A servo motor bolts to its gearbox by this part, which also holds the front bearing and shaft seal. Stations are mm behind the mounting face.

- Gearbox: 82 square, pilot 50 j6 in a recess 3 deep, four M6 screws on a 95 circle.
- Motor tube: front face at 8, bore 55 up to 25, four M5 threads on a 65 circle, midway between the M6 screws. The joint is sealed with a 1.5 mm cord and must come apart for service.
- Winding resin begins at 26.
- Bearing 35 x 11, front face at 14.2. Its outer ring must slide, pushed by a wave spring 34.6 x 29 that is 1.7 high as fitted.
- Seal 26 x 7, from 5 to 12, on a 15 mm shaft.
- Bearing load 250 N radially; torque 5.5 N m; IP65.
- 3,000 a year, on lathes that hold 0.017 mm.

Pilot, seal, bearing and spigot all lie on one axis, within 27.5 mm of length. Cut from solid, most of the block would become chips, so I cast it. The seal and bearing bores go deep into the metal, which must be sound, hence A356 poured in a gravity die. The square edges have 2° of draft, and both sides are then turned.

The bearing bore is 35.015 mm, so the ring can slide, and its floor at 12.5 backs the spring. The wall round it is 5.5 mm. A 55 mm spigot, drawn 0.02 under the tube's bore, centres the flange and carries the cord's groove.

The M5 heads sink 5.3 mm, which puts them 0.3 below the mounting face. Between them are four M4 threads: screws driven through these push on the tube's face and jack the flange off. A 0.2 mm undercut round the pilot clears the edge of the gearbox's recess. The pilot's tolerance is 0.001 mm wider than j6 on the loose side, as the lathe needs it.

The part in CadQuery (millimetres):

```python
"""Flange."""

import cadquery as cq

CENTRING = 0.02  # play of the spigot in the tube's bore, on diameter: js6 in JS7
SLIP = 0.015  # play of the bearing's outer ring in its bore, on diameter
LEAD = 0.5  # lead-in chamfer
BREAK = 0.2  # broken edge
CLEAR = {2.5: 2.9, 3: 3.4, 4: 4.5, 5: 5.5}  # clearance holes
GLAND_W = 2
GLAND_DEPTH = 1.2
FLANGE_W, FLANGE_T, FLANGE_R = 82, 8, 8
FLANGE_DRAFT = 2
PILOT_D, PILOT_H = 50, 2.5
UNDERCUT_D, UNDERCUT_DEPTH = 54, 0.2  # in the mounting face, round the pilot
MOUNT_PCD, MOUNT_HOLE = 95, 6.6
FACE_PCD, FACE_CBORE, FACE_CBORE_DEPTH = 65, 9, 5.3  # four M5 screws, and between them four M4 jacking holes
STEP_D, STEP_AT, RECESS_D, RECESS_AT, THROAT_D = 35, -1.2, 32, 3.5, 21
SEAL_D = 26
SEAL_AT = 5
SPIGOT_D, SPIGOT_END_AT, FRONT_GLAND_AT = 55, 16, 11
BOSS_D, BOSS_END_AT = 46, 25
FRONT_OD = 35
WAVE_AT = 12.5


def section(*outlines):
    """The half section of a round piece, from lists of (diameter, z)."""
    return cq.Workplane("XZ").polyline([(d / 2, z) for outline in outlines for d, z in outline]).close()


def band(inside, outside, z, width):
    """The half section of a ring or groove."""
    return section([(inside, z), (outside, z), (outside, z + width), (inside, z + width)])


FLANGE_PILOT = [(PILOT_D - 2 * LEAD, -PILOT_H), (PILOT_D, LEAD - PILOT_H), (PILOT_D, 0)]
FLANGE_RECESS = [(STEP_D + 2 * BREAK, -PILOT_H), (STEP_D, BREAK - PILOT_H), (STEP_D, STEP_AT), (RECESS_D, STEP_AT), (RECESS_D, RECESS_AT), (THROAT_D, RECESS_AT)]
FLANGE_BOSS = [(BOSS_D - 2 * LEAD, BOSS_END_AT), (BOSS_D, BOSS_END_AT - LEAD), (BOSS_D, SPIGOT_END_AT), (SPIGOT_D - 2 * LEAD, SPIGOT_END_AT),
               (SPIGOT_D - CENTRING, SPIGOT_END_AT - 2 * LEAD), (SPIGOT_D - CENTRING, FLANGE_T)]
FLANGE_BORE = [(FRONT_OD + 2 * LEAD, BOSS_END_AT), (FRONT_OD + SLIP, BOSS_END_AT - 2 * LEAD), (FRONT_OD + SLIP, WAVE_AT), (SEAL_D + LEAD, WAVE_AT),
               (SEAL_D, WAVE_AT - LEAD), (SEAL_D, SEAL_AT), (THROAT_D, SEAL_AT)]
FRONT_GLAND_D = SPIGOT_D - 2 * GLAND_DEPTH

flange = (
    cq.Workplane("XY", origin=(0, 0, FLANGE_T))
    .placeSketch(cq.Sketch().rect(FLANGE_W, FLANGE_W).vertices().fillet(FLANGE_R))
    .extrude(-FLANGE_T, taper=FLANGE_DRAFT)
    .pushPoints([(0, 0)])
    .hole(PILOT_D)
    .union(
        section(FLANGE_PILOT, [(PILOT_D, FLANGE_T)], FLANGE_BOSS[::-1], FLANGE_BORE, FLANGE_RECESS[::-1])
        .revolve(360, (0, 0, 0), (0, 1, 0))
    )
    .cut(band(PILOT_D, UNDERCUT_D, 0, UNDERCUT_DEPTH).revolve(360, (0, 0, 0), (0, 1, 0)))
    .cut(band(FRONT_GLAND_D, SPIGOT_D, FRONT_GLAND_AT, GLAND_W).revolve(360, (0, 0, 0), (0, 1, 0)))
)

# the screw holes, from the mounting face
flange = (
    flange.copyWorkplane(cq.Workplane("YX"))
    .polarArray(MOUNT_PCD / 2, 45, 360, 4)
    .cskHole(MOUNT_HOLE, MOUNT_HOLE + 2 * BREAK, 90)
    .polarArray(FACE_PCD / 2, 45, 360, 4)
    .hole(4)  # M4
    .polarArray(FACE_PCD / 2, 0, 360, 4)
    .cboreHole(CLEAR[5], FACE_CBORE, FACE_CBORE_DEPTH)
)

result = flange
```
